Bare metal fingers would let a smooth, painted drink can slip. Each of a gripper's two fingers therefore needs a facing.

The finger's blade is 20 mm high. From its first bend it runs 41 mm flat, turns 15° round an outer radius of 4 mm, and runs another 18 mm to a tip with 3 mm corner radii. The can, 61 mm in diameter, touches about 16 mm after the first bend; thinner objects are taken near the tip.

- Friction on painted aluminium: 0.5 or better.
- Pressure: 11 N, from a can of up to 0.37 kg.
- The tips close on each other with 2 mm of facing on each finger.
- Labs replace worn facings themselves, without taking the gripper apart.
- 200 a year, used dry and indoors.

Friction decides the material: natural rubber, from which I expect at least 0.5 on a painted can, to be confirmed by test. Two such facings at 11 N each then hold about 11 N, three times the weight of a full can.

The part is cut from flat self-adhesive sheet, 2 mm thick as the closed tips require. It is pressed on by hand, and a worn one is peeled off with the finger in place.

One strip covers both flats, 39 mm before the bend and 16 mm after it, so no joint lies where an object may slide toward the tip. It follows the 4 mm outer radius of the blade. At 18 mm wide it leaves 1 mm of metal along each edge. It starts 2 mm after the first bend and stops 2 mm before the tip, so its square corners stay inside the blade's rounded ones.

CAD program (FreeCAD, mm):

```python
"""Grip strip. Self-adhesive rubber that follows the blade round its outer bend; it starts at the origin, with its glued face on y = 0."""

import math

import FreeCAD as App
import Part
from FreeCAD import Vector

FINGER_T = 2  # also its inner bend radius
FINGER_TURNS = (-19, 15)
STRIP_T, STRIP_W, STRIP_RUNS = 2, 18, (39, 16)


def folded(start, heading, runs, turns, thickness, radius):
    """Section of a folded strip, along its middle line: flat runs, with a bend between each two."""
    z_axis = Vector(0, 0, 1)
    at = Vector(*start)
    ahead = App.Rotation(z_axis, heading).multVec(Vector(1, 0, 0))
    right, left = [], []
    for run, turn in zip(runs, (*turns, 0)):
        across = Vector(-ahead.y, ahead.x, 0)
        end = at + ahead * run
        for side, offset in ((right, -thickness / 2), (left, thickness / 2)):
            side.append(Part.makeLine(at + across * offset, end + across * offset))
        at = end
        if turn:
            centre = at + across * math.copysign(radius + thickness / 2, turn)
            half_turn = App.Rotation(z_axis, turn / 2)
            full_turn = App.Rotation(z_axis, turn)
            for side, offset in ((right, -thickness / 2), (left, thickness / 2)):
                p = at + across * offset
                arm = p - centre
                side.append(Part.Arc(p, centre + half_turn.multVec(arm), centre + full_turn.multVec(arm)).toShape())
            at = centre + full_turn.multVec(at - centre)
            ahead = full_turn.multVec(ahead)
    first, last = [Part.makeLine(right[i].Vertexes[i].Point, left[i].Vertexes[i].Point) for i in (0, -1)]
    return Part.Face(Part.Wire(right + [last] + left[::-1] + [first]))


section = folded((0, -STRIP_T / 2, -STRIP_W / 2), 0, STRIP_RUNS, FINGER_TURNS[1:], STRIP_T, 2 * FINGER_T)

result = section.extrude(Vector(0, 0, STRIP_W))
Part.show(result)
```
